Guards reach a patrol robot's main switch, charging socket and brake release through an opening in its rear cover, and this part finishes that opening and holds the lid. Heights count from the lid's middle, depths from the robot's upright axis. The cover is 3 mm thick, with an outside radius of about 228 mm, and is cut out 118 × 82 mm, with a notch 34 mm wide and 9 mm deep at the bottom. The lid is 107.4 × 71.4 mm and 2.9 mm thick, lies flush with the skin, and has a 19 mm wide pull tab at its foot, 1.5 mm thick, which ends 42 mm below the middle. Its two spring catches, 24 mm wide, hook over edges 33 mm above and below the middle, 207 mm from the axis. The controls need a clear way of 100 × 64 mm. An air duct starts 54 mm above the middle. It is opened daily, by hand, in public view; 60 a year.

Flush outside, hooked inside and curved throughout, this shape would need a costly tool, so at 60 a year it is laser-sintered in PA12, then filled and painted to match the cover.

A flange of 142 × 106 mm is bonded behind the cover, with a tongue 58 mm wide that reaches 63 mm below the middle. It laps the cut-out by 12 mm, or 3 mm under the notch, and ends 1 mm below the duct. The front fills the cut-out with a 0.1 mm glue gap and follows the skin.

The lid lies in a recess 3 mm deep, with 0.3 mm of play all round, on a ledge 3 mm wide. Inside the ledge the way through is 102 × 66 mm, enough for the controls.

The catches need an edge well behind the skin. A 2 mm wall therefore runs back from the ledge to 207 mm from the axis, and the catches snap over its end. At the foot, a 22 mm wide pocket lets a finger get behind the lid's tab, so that it opens without a tool. A notch only as deep as the recess, ending 45 mm below the middle, would leave 3 mm under the tab and 1.5 mm behind it, where a fingernail at best gets in. The pocket reaches from 36 to 57 mm below the middle, which leaves 15 mm under the tab. Its closed back is 2 mm thick and ends level with the wall for the catches, so the pocket is 15 mm deep from the skin at its foot and 17 mm at its top. The cover's designer is asked to make the cover's notch 19 mm deep instead of 9, since the frame's front now fills that. The cover ends 67.5 mm below the middle, so 7.5 mm of it is left under the notch.

The model, in build123d:

```python
"""Hatch frame, built at the robot's front (-y) and turned half round about z into the rear cover.
Heights count from the floor: the lid's middle is at HATCH_Z."""

from functools import cache
from build123d import *

WALL = 3
BOND = 0.1
EGG = [(112, 280), (137, 299), (162, 324), (181, 355), (204, 420), (223, 517), (230, 660), (225, 807), (208, 927), (184, 1040), (167, 1098), (157, 1128)]  # radius, height
HATCH_Z, HATCH_W, HATCH_H, HATCH_RIM = 585, 118, 82, 5
CONE = [(168, 1092), (140, 1164), (100, 1238)]
HATCH_BACK = 207
CUT, KEEP = Mode.SUBTRACT, Mode.INTERSECT
FAR = 400  # reaches past any cover


def beside(edge, gap, normal, steps=10):
    """The curve that runs `gap` to the left of a flat curve."""
    along = [k / steps for k in range(steps + 1)]
    points = [edge @ t + Vector(normal).cross(edge % t) * gap for t in along]
    ways = [(edge % 0) * (points[1] - points[0]).length * steps, (edge % 1) * (points[-1] - points[-2]).length * steps]
    return Edge.make_spline(points, ways, parameters=along, scale=False)


@cache
def meridian(head=False):
    """The outline of body or head in the YZ plane, going up."""
    points = [Vector(0, r, z) for r, z in (CONE if head else EGG)]
    return Edge.make_three_point_arc(*points) if head else Edge.make_spline(points)


@cache
def egg(inset=0, head=False):
    line = beside(meridian(head), inset, (1, 0, 0), 4 if head else 18)
    low, high = line @ 0, line @ 1
    with BuildPart() as body:
        with BuildSketch(Plane.YZ):
            with BuildLine():
                add(Plane.YZ.to_local_coords(line))
                Polyline((high.Y, high.Z), (0, high.Z), (0, low.Z), (low.Y, low.Z))
            make_face()
        revolve(axis=Axis.Z)
    return body.part


def prism(outline, start=0):
    """An outline on the XZ plane, drawn out toward the front."""
    with BuildPart() as body:
        with BuildSketch(Plane.XZ.offset(start)):
            add(outline)
        extrude(amount=FAR)
    return body.part


def block(x, y, z):
    with BuildPart() as body:
        with Locations((min(x), min(y), min(z))):
            Box(abs(x[1] - x[0]), abs(y[1] - y[0]), abs(z[1] - z[0]), align=Align.MIN)
    return body.part


def hatch_outline(gap=0):
    with BuildSketch() as outline:
        with Locations((0, HATCH_Z)):
            Rectangle(HATCH_W, HATCH_H)
        with Locations((0, HATCH_Z - HATCH_H / 2)):
            Rectangle(34, 38)  # round the finger pocket
        fillet(outline.vertices(), 4)
        if gap:
            offset(amount=-gap)
    return outline.sketch


def lid_outline(gap):
    with BuildSketch() as outline:
        with Locations((0, HATCH_Z)):
            RectangleRounded(HATCH_W - 2 * gap, HATCH_H - 2 * gap, 3)
    return outline.sketch


foot = HATCH_Z - HATCH_H / 2
pocket = foot - 16  # floor of the finger pocket, 15 under the lid's tab
with BuildPart() as rebate:
    add([prism(lid_outline(HATCH_RIM), 200), block((-11, 11), (-FAR, -200), (pocket, foot + 10))])  # lid and the pocket's mouth
    add(egg(WALL), mode=CUT)
    add(block((-11, 11), (-FAR, -HATCH_BACK - 2), (pocket, foot + HATCH_RIM)))  # finger pocket, with a closed back
with BuildPart() as flange:  # bonded behind the panel
    add([prism(lid_outline(-12), 200), block((-29, 29), (-FAR, -200), (pocket - 6, foot))])  # with a tongue round the pocket
    add(egg(WALL + BOND), mode=KEEP)
with BuildPart() as frame:
    add(prism(hatch_outline(BOND), 200))
    add(egg(), mode=KEEP)
    add(flange.part)
    with BuildPart(mode=CUT):
        add(egg(2 * WALL))
        add([prism(lid_outline(HATCH_RIM + 1), HATCH_BACK), block((-13, 13), (-FAR, -HATCH_BACK), (pocket - 2, foot + 10))], mode=CUT)  # leaves a throat for the lid's catches, and the pocket's walls
    add([rebate.part, prism(lid_outline(HATCH_RIM + 3))], mode=CUT)

result = frame.part
```
